- Left half of a gearbox that raises a toy robot. Datum: the crank's axis, and the joint with the right half; distances from the joint run outward.
- Crank hub Ø7.4 passes through; crank's inner face 12.1 mm out. An arc slot in it, 3.6 wide at radius 8, needs a fixed stop 8 mm ahead of the axis.
- Pins 11.1 mm deep: Ø2 at 3.2 behind, 13 up, for a Ø18.5 gear; Ø1.5 at 10.5 behind, 21.1 up, for a Ø15 worm wheel.
- Upright motor Ø20.4, 15.4 over flats, 20 behind, top 13.2 up, 25.1 long.
- Output gear Ø22.5, on the crank's axis, outer face 5.9 mm out; it may not drift outward.
- Right half's screws: 10.5 ahead, 18.2 up; 33.3 behind, 22.2 up.
- Chassis post 14.9 out, 26 behind, 9.6 below; chassis floor 15.2 below.
- Switch, 9 × 8.8 mm, front edge 14 behind, lower edge 13 up: screw 20 behind, 19 up; locating hole Ø2.2 at 15 up.
- Rod pulls 60 N, 17 mm out; stop sees 0.26 N m.
- 200,000 a year.

Gear centres have to stay put, so both pins, the crank's bearing and the motor's ledges belong to one moulding. I use ABS with 1.5 mm walls and an open joint face, so the gears can be laid in before it closes.

The crank overhangs its bearing, which therefore carries about 76 N for the rod's 60 N pull. The 7.5 mm bore is only as long as the wall, so it sees 76 / (7.4 × 1.5) = 6.8 MPa. That is acceptable because the peak lasts only moments.

The stop is a 3.2 mm peg on the outside. At 0.26 N m and 8 mm it takes 33 N about 1.5 mm from the wall, or 15 MPa. Inside, a ring-shaped rib stands 0.2 mm off the output gear and keeps it from walking out.

The rod also tries to lift the case off the chassis, so the foot has a gusset 1.2 mm thick. Two rails and a peg hold the switch square with a single screw.

The model, in build123d:

```python
"""Left lift case. The toy faces -y, +x is its left and z is up; the joint lies at x = 6.9, the crank's axis at y = -43.1, z = 20.2."""

import cmath
import math
from build123d import *

DRAFT = 1
RIB_DRAFT = 0.6
PLAY = 0.2
FILLET, ROOT = 0.7, 0.4  # inside corners between walls, and at the roots of ribs and bosses
SHUT_OFF = 4  # the lean of a window's edge, where the mould's halves shut on each other
PILOT = 1.8
PILOT_MOUTH = 2.8
SHORT_PILOT = 5.4
LONG_PILOT = 7.2
CLEAR = 2.6
BOSS = 4.6
LUG = 5.8
SPIGOT = 3.8
SEAT = 1.4
PIN_D = 2
FINE_PIN = 1.5
SLIP = 0.05
LEAD_IN = 0.4
CRANK = (-43.1, 20.2)
MOTOR_FLAT = 15.4
MOTOR_LONG = 25.1
MOTOR_BOSS = 6.15
MODULE = 0.5
GEAR_PLAY, MESH_CLOSER = 0.1, 0.1  # gears and journals run close and greased, and stand closer by what that play gives back
PINION_TEETH, CLUSTER_TEETH, LAST_TEETH, WORM_WHEEL_TEETH = 8, (36, 10), 44, 28
WORM_D = 5
CASE_WALL = 1.5
LIFT_X, LIFT_HALF, LIFT_MOTOR_Y, LIFT_MOTOR_Z, WORM_WHEEL_Z = 6.9, 11.8, -23.1, 33.4, 41.3
LIFT_SCREWS, LIFT_EARS, LIFT_EAR_Z, LIFT_PIN, LIFT_PIN_X = [(-53.6, 38.4), (-9.8, 42.4)], [(21.8, -17.1), (-8, -42)], 10.6, 16, 2
OUTPUT_GEAR_X = (8.7, 12.8)
CRANK_HUB = 7.4
JOURNAL = 5
JOURNAL_BOSS = 0.8
THRUST_R = (8.7, 9.9)
STOP_PEG = 3.2
STOP_R = 8
CASE_RIB, EAR_GUSSET = 1.2, (2.4, 6)  # ribs on the lift case; the gusset's distance from its screw, and its height
HOME_BODY = (-29.1, -20.1, 33.2, 42)
HOME_SCREW = (-23.1, 39.2)
HOME_PEG = (-23.1, 35.2)
FLOOR_TOP = 5


def turned(point, centre, angle):
    spot = complex(*centre) + (complex(*point) - complex(*centre)) * cmath.rect(1, math.radians(angle))
    return spot.real, spot.imag


def polar(centre, radius, angle):
    return turned((centre[0] + radius, centre[1]), centre, angle)


def heading(start, end):
    return math.degrees(math.atan2(end[1] - start[1], end[0] - start[0]))


def meet(a, from_a, b, from_b):
    """Where two links from a and b meet, on the left of the way from a to b."""
    span = math.dist(a, b)
    return polar(a, from_a, heading(a, b) + math.degrees(math.acos((from_a**2 + span**2 - from_b**2) / (2 * from_a * span))))


def shifted(point, by):
    return point[0] + by[0], point[1] + by[1]


def mesh_distance(*teeth):
    return MODULE * sum(teeth) / 2


FIRST_MESH, LAST_MESH = (mesh_distance(*teeth) - MESH_CLOSER for teeth in ((PINION_TEETH, CLUSTER_TEETH[0]), (CLUSTER_TEETH[1], LAST_TEETH)))
WORM_WHEEL = (LIFT_MOTOR_Y - WORM_D / 2 - mesh_distance(WORM_WHEEL_TEETH), WORM_WHEEL_Z)
LIFT_CLUSTER = meet(CRANK, LAST_MESH, WORM_WHEEL, FIRST_MESH)


def drawn_in(x, height):
    """Where a rib's drafted face lies at that height from its root."""
    return x - height * math.tan(math.radians(RIB_DRAFT))


def spot(u, v, along, at):
    """The point (u, v) of a view along an axis: (y, z) along x, (x, z) along y, (x, y) along z."""
    return Vector({"x": (at, u, v), "y": (u, at, v), "z": (u, v, at)}[along])


def oblong(u0, u1, v0, v1, radius=0):
    return [(u, v, radius) for u, v in ((u0, v0), (u1, v0), (u1, v1), (u0, v1))]


def corners(outline):
    """Each corner (u, v) or (u, v, radius) with the ways in and out of it, and how far it turns, outward corners positive."""
    points = [complex(*p[:2]) for p in outline]
    hand = math.copysign(1, sum((a.conjugate() * b).imag for a, b in zip(points, points[1:] + points[:1])))
    for k, here in enumerate(points):
        come, go = here - points[k - 1], points[(k + 1) % len(points)] - here
        yield here, come / abs(come), go / abs(go), cmath.phase(go / come) * hand, hand, (*outline[k], 0)[2]


def grown(outline, by):
    """The outline moved outward; by may give a figure for each corner."""
    out = []
    for k, (here, come, go, turn, hand, radius) in enumerate(corners(outline)):
        step = by[k] if isinstance(by, list) else by
        here += -1j * hand * (come + go) / abs(come + go) * step / math.cos(turn / 2)
        out.append((here.real, here.imag, radius and max(radius + step * math.copysign(1, turn), 0.2)))
    return out


def rim_of(outline, along, at):
    """The outline as a wire of lines and arcs."""
    place, runs = lambda p: spot(p.real, p.imag, along, at), []
    for here, come, go, turn, _, radius in corners(outline):
        back = radius * math.tan(abs(turn) / 2)
        runs.append([here - come * back, here + (go - come) / abs(go - come) * radius * (1 / math.cos(turn / 2) - 1), here + go * back] if radius else [here])
    edges = []
    for run, following in zip(runs, runs[1:] + runs[:1]):
        if len(run) > 1:
            edges.append(Edge.make_three_point_arc(*map(place, run)))
        edges.append(Edge.make_line(place(run[-1]), place(following[0])))
    return Wire(edges)


def round_about(circles):
    """The outline of a band laid anticlockwise round circles (u, v, radius)."""
    ways = [heading(a, b) - 90 + math.degrees(math.asin((a[2] - b[2]) / math.dist(a[:2], b[:2]))) for a, b in zip(circles, circles[1:] + circles[:1])]
    turns = [(way - ways[k - 1]) % 360 for k, way in enumerate(ways)]
    return [(*polar(c[:2], c[2] / math.cos(math.radians(turn / 2)), way - turn / 2), c[2]) for c, way, turn in zip(circles, ways, turns)]


def prism(outline, along, start, end, draft=0):
    """An extrusion that narrows by its draft from start to end."""
    if not draft:
        return Solid.extrude(Face(rim_of(outline, along, start)), spot(0, 0, along, end - start))
    return Solid.make_loft([rim_of(outline, along, start), rim_of(grown(outline, -abs(end - start) * math.tan(math.radians(draft))), along, end)], ruled=True)


def post(at, d, along, start, end, draft=0):
    """A round post or hole of diameter d at start, which narrows by its draft toward end."""
    plane, long = Plane(spot(*at[:2], along, start), z_dir=spot(0, 0, along, end - start)), abs(end - start)
    return Solid.make_cone(d / 2, d / 2 - long * math.tan(math.radians(draft)), long, plane) if draft else Solid.make_cylinder(d / 2, long, plane)


def pilot(at, along, start, deep):
    """A tapping screw's hole, straight at the mouth and drafted further in; deep is signed."""
    mouth = start + math.copysign(PILOT_MOUTH, deep)
    return post(at, PILOT, along, start, mouth) + post(at, PILOT, along, mouth, start + deep, DRAFT)


def peg(at, d, along, start, end):
    """A peg that sets a piece in its place, with a lead-in at its end."""
    shoulder = end - math.copysign(LEAD_IN, end - start)
    return post(at, d, along, start, shoulder) + post(at, d, along, shoulder, end, 25)


def mouth(at, d, along, face, deep):
    """The lead-in of a hole; deep is signed."""
    return post(at, d + 2 * abs(deep) - 0.02, along, face, face + deep, 45)


def inside_corners(body, x=None, y=None, z=None, longer=0.0, sharper=60, room=False):
    """The body's sharp inside corners that lie wholly at a level, or between two, of each axis that is given; of a room, the edges that would leave such corners."""
    spans = [(-math.inf, math.inf) if span is None else sorted(span) if isinstance(span, tuple) else (span, span) for span in (x, y, z)]
    within = lambda point: all(low - 0.01 < v < high + 0.01 for v, (low, high) in zip(point, spans))
    sides = {}
    for face in body.faces():
        for edge in face.edges():
            if edge.length > longer and all(within(edge @ t) for t in (0, 0.25, 0.5, 0.75, 1)):
                sides.setdefault(edge, []).append((face.normal_at(edge @ 0.5), edge % 0.5))
    sharp = lambda first, second: (first[0].cross(second[0]).dot(first[1]) > 0) == room and first[0].get_angle(second[0]) > sharper
    return [edge for edge, faces in sides.items() if len(faces) == 2 and sharp(*faces)]


def domed(solid, axis, end, radius):
    """The solid with the rim of its first (0) or last (-1) face along an axis rounded."""
    return solid.fillet(radius, solid.faces().sort_by(axis)[end].edges())


CUT = Mode.SUBTRACT
BELOW_FLOOR = oblong(-70, 50, -20, FLOOR_TOP)


def ear(x, y, z, root):
    """A foot on a case's side, slotted for its screw; root is the wall's x."""
    out, spare = math.copysign(1, x - root), -drawn_in(0, abs(x - root) - PLAY)
    foot = prism(oblong(y - 3.4, y + 3.4, z - spare, z + SEAT + spare), "x", root - out, x + out * 2.2, RIB_DRAFT)
    return foot - post((x, y), CLEAR, "z", 0, 20) - prism([(x, y - CLEAR / 2), (x + 4 * out, y - CLEAR / 2 - 0.2), (x + 4 * out, y + CLEAR / 2 + 0.2), (x, y + CLEAR / 2)], "z", 0, 20)


def lugs(screws, middle, start, end, web, draft=RIB_DRAFT):
    """Round lugs outside a case, each tied to the wall by a web that points to the middle."""
    roots = [[turned(shifted(at, (u, v)), at, heading(at, middle)) for u, v, _ in oblong(0, 5, -web / 2, web / 2)] for at in screws]
    return [*(post(at, LUG, "x", start, end, draft) for at in screws), *(prism(root, "x", start, end, draft) for root in roots)]


def screw_bosses(screws, face, way, through):
    """The spigots that set two halves to each other, and the screws' pilot holes."""
    tip = face + way * (through + 0.9)
    return [post(at, SPIGOT, "x", face - way, tip) for at in screws], [pilot(at, "x", tip, -way * LONG_PILOT) for at in screws]


LIFT_BACK = LIFT_MOTOR_Y + MOTOR_FLAT / 2 + CASE_WALL + 0.3
LIFT_CASE = round_about([(-52.6, 1.5, 3), (LIFT_BACK - 3, 1.5, 3), (LIFT_BACK - 5, 42.6, 5), (*WORM_WHEEL, 9.5), (*LIFT_CLUSTER, 11.2), (*CRANK, 13.3)])
LIFT_CLUSTER_X = LIFT_X + LIFT_HALF - CASE_WALL - 0.4


def lift_shell(side, lug_long, web):
    outer, inner, foot = LIFT_X + side * LIFT_HALF, LIFT_X + side * (LIFT_HALF - CASE_WALL), LIFT_MOTOR_Z - MOTOR_LONG - 0.1
    ledge = lambda y0, y1, z0, z1: prism(oblong(y0, y1, z0, z1), "x", inner + side * 0.3, LIFT_X, RIB_DRAFT)
    front = LIFT_MOTOR_Y - MOTOR_FLAT / 2 - 0.05
    with BuildPart() as shell:
        add([domed(prism(LIFT_CASE, "x", LIFT_X, outer, RIB_DRAFT), Axis.X, min(-side, 0), CASE_WALL + FILLET), *lugs(LIFT_SCREWS, WORM_WHEEL, LIFT_X, LIFT_X + side * lug_long, web),
             ear(*LIFT_EARS[side < 0], LIFT_EAR_Z, outer - side * FILLET * 2)])
        add(domed(prism(grown(LIFT_CASE, -CASE_WALL), "x", LIFT_X, inner, RIB_DRAFT), Axis.X, min(-side, 0), FILLET), mode=CUT)
        # ledges over, under and in front of the motor
        add([ledge(LIFT_MOTOR_Y - 4.6, LIFT_BACK - 0.8, LIFT_MOTOR_Z + 0.05, LIFT_MOTOR_Z + 1.55), ledge(LIFT_MOTOR_Y + 4.2, LIFT_BACK - 0.8, foot - 1.5, foot),
             ledge(front - 1.5, LIFT_MOTOR_Y - 4.2, foot - 1.5, foot), ledge(front - 1.5, front, foot - 1, foot + 3.4)])
        if side < 0:
            add(post(CRANK, JOURNAL + 2.4, "x", inner - 0.5, outer - JOURNAL_BOSS))
        fillet([*inside_corners(shell.part, y=(front - 2, LIFT_BACK + PLAY)), *inside_corners(shell.part, x=outer, y=(-60, front - 2))], ROOT)
        add([post((LIFT_X, LIFT_MOTOR_Y), MOTOR_BOSS + 0.1, "z", LIFT_MOTOR_Z - 1, LIFT_MOTOR_Z + 2), prism(BELOW_FLOOR, "x", LIFT_X, outer + side, -SHUT_OFF),
             post(CRANK, (CRANK_HUB if side > 0 else JOURNAL) + GEAR_PLAY, "x", inner - side, outer + side)], mode=CUT)
    return shell.part


LIFT_PINS = [(LIFT_CLUSTER, PIN_D), (WORM_WHEEL, FINE_PIN)]

outer, (spigots, pilots) = LIFT_X + LIFT_HALF, screw_bosses(LIFT_SCREWS, LIFT_X, -1, 0)
with BuildPart() as case:
    add([lift_shell(1, LONG_PILOT + 0.6, 3), *spigots])
    add([peg(HOME_PEG, PIN_D, "x", outer - 0.5, outer + 2.4), post(HOME_SCREW, BOSS, "x", outer - 0.5, outer - SHORT_PILOT - 1.2, DRAFT)])
    # two rails that hold the home switch square, the crank's stop peg, and a gusset on the ear that takes the lift bar's pull
    add([prism(oblong(*HOME_BODY[:2], z, z + CASE_RIB), "x", outer - 0.5, outer + CASE_RIB, DRAFT) for z in (HOME_BODY[2] - SLIP - CASE_RIB, HOME_BODY[3] + SLIP)])
    add(peg(polar(CRANK, STOP_R, 180), STOP_PEG, "x", outer - 0.5, outer + 3))
    ear_x, ear_y = LIFT_EARS[0]
    gusset = [(outer - 0.5, LIFT_EAR_Z + PLAY), (ear_x + 2, LIFT_EAR_Z + 2 * PLAY), (ear_x + 2, LIFT_EAR_Z + SEAT + PLAY), (outer - 0.5, LIFT_EAR_Z + EAR_GUSSET[1])]
    add(prism(gusset, "y", ear_y - 5, ear_y) & prism(oblong(ear_y - EAR_GUSSET[0] - CASE_RIB, ear_y - EAR_GUSSET[0], 0, 30), "x", outer - 1, ear_x + 3, RIB_DRAFT))
    # a rib that stops the output gear, and with it the shaft, from walking out
    face, inner = OUTPUT_GEAR_X[1] + PLAY, outer - CASE_WALL
    add(post(CRANK, 2 * THRUST_R[1], "x", face, inner + 0.1, -RIB_DRAFT) - post(CRANK, 2 * THRUST_R[0], "x", face, inner + 0.1, RIB_DRAFT))
    fillet(inside_corners(case.part, x=inner), ROOT)
    add(post(LIFT_CLUSTER, 19.6, "x", inner, 0, -RIB_DRAFT) & post(CRANK, 2 * (THRUST_R[1] + FILLET), "x", outer, face - 1), mode=CUT)
    add(post(LIFT_CLUSTER, BOSS, "x", LIFT_CLUSTER_X + PLAY, outer - 0.5))
    add([*pilots, pilot(HOME_SCREW, "x", outer, -SHORT_PILOT), *(post(at, d + SLIP, "x", LIFT_X, LIFT_PIN_X + LIFT_PIN + SLIP) for at, d in LIFT_PINS),
         *(mouth(at, d + SLIP, "x", x, 0.3) for (at, d), x in zip(LIFT_PINS, (LIFT_CLUSTER_X + PLAY, inner)))], mode=CUT)

result = case.part
```
